This is the driven wheel of the middle reduction stage in a palm-sized walking robot; 20 a year. It must slow the shaft by 3 : 1.

The driver is a steel pinion with 10 teeth, module 0.3, 20°, profile shift +0.3, at 6.0 mm between centres. Your wheel sits on a solid steel shaft, on a seat 2.03 mm in diameter and 1.2 mm long that ends at a shoulder. Measured along the shaft from the gearbox's middle plane, the shoulder is at 1.3 mm and the side plate at 2.6 mm. A neighbouring gear fills the space up to 1.0 mm, and its hub, 2.2 mm in diameter, stands 6.0 mm from your axis.

The wheel turns at about 1,700 rpm and must pass on 7 mN m at stall without creeping on its seat.

A ratio of 3 : 1 against ten teeth gives 30, and module 0.3 then gives the 6.0 mm centres. The profile shift is −0.3, to match the pinion's +0.3. It also brings the tip diameter to 9.42 mm, which passes the neighbour's hub with 0.19 mm to spare.

The wheel is a plain disc of brass C360, turned and hobbed, 1.2 mm wide. It fills the seat and leaves 0.1 mm to the side plate. A hub would have no room.

The bore is 2.00 mm, so it presses on with 0.03 mm of interference and needs no key or solder. Even at a modest 50 MPa of contact pressure and a friction of 0.1, the 7.5 mm² seat holds 38 mN m against the 7 required. The shaft is solid, so the fit has nothing to close.

The part in build123d (millimetres):

```python
"""Second wheel. z = 0 is its face toward the side plate, 2.5 mm from the gearbox's middle plane; z runs toward that plane, and the other face meets the shoulder."""

import functools
from math import acos, cos, pi, radians, sin, tan
from build123d import *

ON_BASE = (Align.CENTER, Align.CENTER, Align.MIN)
WIRE_D = 1.0  # rods, rails, pins, posts and copper-plated stays
END_PLAY = 0.1
PRESS = 0.02
FINE_PLAY = 0.03
FINE_BORE = WIRE_D + FINE_PLAY
PRESS_BORE = WIRE_D - PRESS  # reamed
CHEEK_IN = 2.6
MODULE, SHIFT, BACKLASH, GEAR_W = 0.3, 0.3, 0.03, 2.0
IDLER_TEETH = 12
WHEEL_TEETH = 30
PINION_TEETH = 10
SEAT_D = 2.0
HUB_D = 2.2
HUB_END = CHEEK_IN - END_PLAY
WHEEL_W = 1.2
FIRST_HUB_L = 1.0
FIRST_HUB_D = 4.0
FIRST_SEAT_D = 1.5


def tip_d(teeth, shift, module=MODULE):
    return module * (teeth + 2 + 2 * shift)


@functools.cache
def teeth_outline(teeth, shift, module=MODULE):
    """Involute teeth of 20 degrees, one of them on +x."""
    pressure, pitch_r = radians(20), module * teeth / 2
    base_r, tip_r = pitch_r * cos(pressure), tip_d(teeth, shift, module) / 2
    root_r = tip_r - 2.25 * module
    involute = lambda a: tan(a) - a
    half_at_pitch = (module * (pi / 2 + 2 * shift * tan(pressure)) - BACKLASH) / (2 * pitch_r)
    half = lambda r: half_at_pitch + involute(pressure) - involute(acos(min(base_r / r, 1)))
    spot = lambda r, a: (r * cos(a), r * sin(a))
    low_r = max(base_r, root_r)
    radii = (low_r, (2 * low_r + tip_r) / 3, tip_r)
    with BuildLine() as tooth:
        for way in (-1, 1):
            ThreePointArc(*[spot(r, way * half(r)) for r in radii])
            if low_r > root_r:
                Line(spot(root_r, way * half(low_r)), spot(low_r, way * half(low_r)))
        Line(spot(tip_r, -half(tip_r)), spot(tip_r, half(tip_r)))
        Line(spot(root_r, half(low_r)), spot(root_r, 2 * pi / teeth - half(low_r)))
    return Face(Wire([edge.rotate(Axis.Z, 360 * k / teeth) for k in range(teeth) for edge in tooth.edges()]))


def gear(teeth, shift, width, bore, hub_d=0.0, below=0.0, above=0.0):
    """Teeth from z = 0 to width, with hubs below and above them."""
    outline = teeth_outline(teeth, shift)
    with BuildPart() as wheel:
        extrude(outline, amount=width, dir=(0, 0, 1))
        for z, length in ((-below, below), (width, above)):
            if length:
                with Locations((0, 0, z)):
                    Cylinder(hub_d / 2, length, align=ON_BASE)
        Hole(bore / 2)
    return wheel.part


HUB_L = HUB_END - GEAR_W / 2
GEARS = {  # teeth, shift, width, bore, hub, and its lengths below and above the teeth
    "idler": (IDLER_TEETH, SHIFT, GEAR_W, FINE_BORE, HUB_D, HUB_L, HUB_L),
    "transfer_gear": (WHEEL_TEETH, -SHIFT, GEAR_W, FINE_BORE, HUB_D, HUB_L, HUB_L),
    "second_wheel": (WHEEL_TEETH, -SHIFT, WHEEL_W, SEAT_D, 0, 0, 0),
    "first_wheel": (WHEEL_TEETH, -SHIFT, WHEEL_W, FIRST_SEAT_D, FIRST_HUB_D, FIRST_HUB_L, 0),
    "motor_pinion": (PINION_TEETH, SHIFT, WHEEL_W + 3 * END_PLAY, PRESS_BORE, 0, 0, 0),
}

result = gear(*GEARS['second_wheel'])
```
